Two upright steel tubes in a robot's frame end under its neck. This part ties their tops together and carries the neck's mounting plate. Datum: midway between the tubes, at the height of their tops; y points to the rear.

- Tubes: 25.4 mm square, 1.5 mm wall, centred at x = ±40, y = 0. Mild steel.
- The mounting plate lies on top, and is removable from above. Its 5.5 mm holes are at (±68, 4) and (0, −6), for M5 x 12 screws through 6.35 mm.
- A pulley 60.5 mm across turns about (0, 48), and reaches 2.7 mm above the tubes' tops.
- Worst load: 80 N pushed fore or aft, 320 mm above, so about 25 N m.
- The mounting face must be flat after assembly of the frame.
- 100 a year, indoors.

The part needs thread depth, a flat top and a good joint to the tubes. A plain plate gives the depth and the joint, but its top must be made flat after welding. I laser-cut it from 6.35 mm mild steel and weld it on the tubes. It is 34 mm deep, so a ledge of 4.3 mm is left in front of and behind each tube for the weld.

The welds under the plate pull it out of flat. Once the frame is welded, the top is filed or milled flat and checked with a straightedge. Up to 0.5 mm may come off without loss of thread, as the screws end 0.7 mm short of the underside.

The M5 threads are cut after welding, so heat can't shift them. A 12 mm screw through the mounting plate still has 5.6 mm of thread. If 25 N m tips the plate about the cap's rear edge, the front screw takes about 0.7 kN, which is light for M5.

A straight rear edge would pass the pulley by only 0.7 mm. I hollow it to a radius of 34.5 mm about the pulley's axis, which gives 4.2 mm. The hollow is 30 mm wide and stays clear of both tubes. The front corners are cut off at a slant.

CAD program (build123d, mm):

```python
"""Mast cap. Its back edge is hollowed for the spindle's pulley."""

from build123d import *

PLATE = 6.35
MAST_X, MAST_Y, CAP_SCREW_X = 40, -48, 68
HOUSING_D = 69
Z = Vector(0, 0, 1)
ADD = Mode.ADD
CUT = Mode.SUBTRACT


def rod(point, along, d, length):
    return Solid.make_cylinder(d / 2, length, Plane(point, z_dir=along))


def boss(points, along, d, length, mode=ADD):
    add([rod(p, along, d, length) for p in points], mode=mode)


def drill(points, along, d, depth):
    boss(points, along, d, depth, CUT)


def prism(face, way):
    return Solid.extrude(face, way)


def flat(plane, corners, depth, radius=0):
    """A polygon in the plane, with round corners, extruded along its normal."""
    face = Face(Wire.make_polygon(corners))
    return prism(plane * (face.fillet_2d(radius, face.vertices()) if radius else face), plane.z_dir * depth)


CAP_SCREWS = [(-CAP_SCREW_X, MAST_Y + 4), (0, MAST_Y - 6), (CAP_SCREW_X, MAST_Y + 4)]

a, b = CAP_SCREW_X + 9, MAST_X + 19
with BuildPart() as cap:
    add(flat(Plane.XY, [(-a, 17), (-a, -3), (-b, -17), (b, -17), (a, -3), (a, 17)], PLATE, 4))
    drill([(x, y - MAST_Y) for x, y in CAP_SCREWS], Z, 5, PLATE)
    drill([(0, -MAST_Y)], Z, HOUSING_D, PLATE)

result = cap.part
```
